- When a child holds a toy's limb, this gear wheel must ratchet over its partner instead of stalling the motor. Otherwise it drives; the drive needs about 4 mN m here, and the motor stalls at about 20 on spent cells.
- Datum: the partner's flange face, z = 0; the wheel lies on the plus side.
- Partner: nylon, with six dogs 0.6 high and 45° flanks, 1.8 wide at the root and 0.6 at the crest, between radii 3.0 and 4.8.
- Shaft seat: steel, 2.8 across; the wheel turns and slides on it.
- Spring: 5.8 outside, 5.0 inside, pressing on the wheel at z = 2.4 from a collar at z = 6.3; 1.4 N, or 1.7 N on the crests.
- Driving pinion: nylon, 12 teeth, module 0.5, 20°, shift +0.3, axis 12.0 away. Ratio 3:1. A larger gear on its axis starts at z = 3.3 and can float 0.5 toward this wheel.
- Two hubs, 5.3 across, stand 12.5 from the axis on opposite sides.
- 100,000 a year, greased.

Acetal slides well on nylon at both the teeth and the dogs, and injection moulding forms teeth and pockets in one shot.

The ratio asks for 36 teeth. With a shift of −0.3 the tips reach a radius of 9.3, which passes the neighbouring hubs by 0.5. The wheel is 2.4 thick: when it lifts by 0.6 it clears the larger gear by 0.3, or pushes it back if that has floated.

Six pockets match the dogs with 0.02 to spare. On 45° flanks at a mean radius of 3.9, with friction of 0.2 to 0.3, the slip torque is 1.7 × 3.9 × 1.5 to 1.9, or 10 to 12 mN m. That is well above the 4 it must drive, and well below the 20 at which the motor stalls on spent cells.

A sleeve 4.7 across on the spring's side centres the coil and lengthens the bore to 5.3, so that the wheel doesn't tilt. It ends 1.0 from the collar, enough for the lift. The bore is 2.95, to run freely on the seat.

CAD program (CadQuery, mm):

```python
"""Clutch wheel. The partner's flange face lies at z = 14.6 here, and the wheel reaches from it toward lower z, the brief's plus side."""

import math
import cadquery as cq

LEAD = 0.3  # lead-in of the bore
MODULE, SHIFT, BACKLASH = 0.5, 0.3, 0.1
CLUTCH_TEETH = 36
PIN_D = 2
PIN_RUN = 2.15
STAGE_2 = (12.2, 14.6)
DOGS = 6
DOG_H = 0.6
DOG_R0 = 3.0
DOG_R1 = 4.8
COLLAR_X = (7.2, 8.3)
CLUTCH_SEAT_D = 2.8
SPRING_GUIDE_D = 4.7
CLUTCH_BORE = CLUTCH_SEAT_D + PIN_RUN - PIN_D


def polar(r, angle):
    return r * math.cos(math.radians(angle)), r * math.sin(math.radians(angle))


def gear_outline(teeth, shift, z):
    """Involute teeth of 20 degrees; the first one points along x."""
    pitch, pressure = MODULE * teeth / 2, math.radians(20)
    base, tip, root = pitch * math.cos(pressure), pitch + MODULE * (0.95 + shift), pitch + MODULE * (shift - 1.25)
    involute = lambda angle: math.tan(angle) - angle
    at_pitch = (MODULE * (math.pi / 2 + 2 * shift * math.tan(pressure)) - BACKLASH / 2) / (2 * pitch)
    half = lambda r: math.degrees(at_pitch + involute(pressure) - involute(math.acos(min(base / r, 1))))
    middle = (base + tip) / 2
    outline = cq.Workplane("XY", origin=(0, 0, z)).moveTo(*polar(base, -half(base)))
    for k in range(teeth):
        a, b = 360 * k / teeth, 360 * (k + 1) / teeth
        outline = (
            outline.threePointArc(polar(middle, a - half(middle)), polar(tip, a - half(tip)))
            .lineTo(*polar(tip, a + half(tip)))
            .threePointArc(polar(middle, a + half(middle)), polar(base, a + half(base)))
            .lineTo(*polar(root, a + half(root)))
            .lineTo(*polar(root, b - half(root)))
        )
        if k < teeth - 1:
            outline = outline.lineTo(*polar(base, b - half(base)))
    return outline.close()


def dogs(more=0):
    """The clutch's sloping teeth, which stand out of the partner's flange toward the wheel."""
    z = STAGE_2[1]
    tooth = (
        cq.Workplane("YZ", origin=(DOG_R0 - 5 * more, 0, 0))
        .polyline([(-0.9 - more, z), (-0.3 - more, z - DOG_H - more), (0.3 + more, z - DOG_H - more), (0.9 + more, z)])
        .close()
        .extrude(DOG_R1 - DOG_R0 + 10 * more)
    )
    return [tooth.rotate((0, 0, 0), (0, 0, 1), 360 * k / DOGS) for k in range(DOGS)]


guide_end = COLLAR_X[1] + DOG_H + 0.4
guide = cq.Workplane("XY", origin=(0, 0, guide_end)).circle(SPRING_GUIDE_D / 2).extrude(STAGE_2[0] - guide_end)
wheel = (
    gear_outline(CLUTCH_TEETH, -SHIFT, STAGE_2[0])
    .extrude(STAGE_2[1] - STAGE_2[0])
    .union(guide)
    .faces("<Z")
    .workplane(origin=(0, 0, guide_end))
    .hole(CLUTCH_BORE)
    .faces("<Z")
    .edges(cq.selectors.RadiusNthSelector(0))
    .chamfer(LEAD)
)
for dog in dogs(0.02):
    wheel = wheel.cut(dog)

result = wheel
```
